- Two plastic guides sit one above the other on a robot's upright mast bar. This piece ties them together, so that a knock on the lower one is shared with the upper.
- Datum: the lower guide's M5 screw. The upper guide's screw is 96 mm straight above it.
- Both guides are 38 mm wide and 19 mm high, centred on their screws. Their front faces lie in one plane and are flat over the middle 32 mm; the upright edges are rounded.
- A 3 mm lifting cord runs upward 25.6 mm to one side of the screws, only 1 mm behind that plane. Nothing may stand back into it.
- Load: if a limit switch fails, the sliding mast hits the lower guide from below with up to 500 N.
- One a year.

The cord leaves no room behind the guides' faces, so the tie is a flat plate: 3.2 mm 6061-T6, cut on the laser with all its holes and left unbent.

The body is 28 x 131 mm and stands 23 mm to the cord's side of the screws. Two tabs, 16 mm high, reach across to the guides, each with a 5.5 mm hole for its M5 screw. The body has a row of five 9 mm holes, 25.4 mm apart.

If the strip carried the full 500 N, the offset would bend it by 500 x 23 = 11.5 Nm. Across a 9 mm hole the section modulus is about 404 mm³, which gives 28 MPa, plus 8 MPa of direct stress. That is far below the alloy's yield.

The part in FreeCAD (millimetres):

```python
"""Hole strip. The perforated strip that ties the two lower guides together; its x is measured from the mast, its y from the floor."""

import FreeCAD as App
import Part
from FreeCAD import Vector

TUBE = 25.4
FLAT = 3.2
CLEAR = {3: 3.4, 4: 4.5, 5: 5.5, 6: 6.6, 8: 8.5, 10: 10.5}  # bolt holes
GUIDE_ZS = (1096, 1192, 1280)
HOLE_STRIP_W, HOLE_STRIP_X, HOLE_STRIP_Z, HOLE_STRIP_HOLES = 28, -23, 1100, 5


def rounded_plate(x, y, width, height, radius):
    """A flat plate centred on x, y, with rounded corners."""
    plate = Part.makeBox(width, height, FLAT, Vector(x - width / 2, y - height / 2, 0))
    corners = [e for e in plate.Edges if abs(e.CenterOfMass.z - FLAT / 2) < 1e-6]
    return plate.makeFillet(radius, corners)


strip = rounded_plate(
    HOLE_STRIP_X,
    HOLE_STRIP_Z + TUBE * (HOLE_STRIP_HOLES - 1) / 2,
    HOLE_STRIP_W,
    TUBE * HOLE_STRIP_HOLES + 4,
    2,
)
tabs = [rounded_plate(-4, z, 28, 16, 3) for z in GUIDE_ZS[:2]]
part = strip.multiFuse(tabs).removeSplitter()

holes = [
    Part.makeCylinder(4.5, FLAT + 2, Vector(HOLE_STRIP_X, HOLE_STRIP_Z + TUBE * k, -1))
    for k in range(HOLE_STRIP_HOLES)
]
holes += [Part.makeCylinder(CLEAR[5] / 2, FLAT + 2, Vector(0, z, -1)) for z in GUIDE_ZS[:2]]

result = part.cut(Part.makeCompound(holes))
Part.show(result)
```
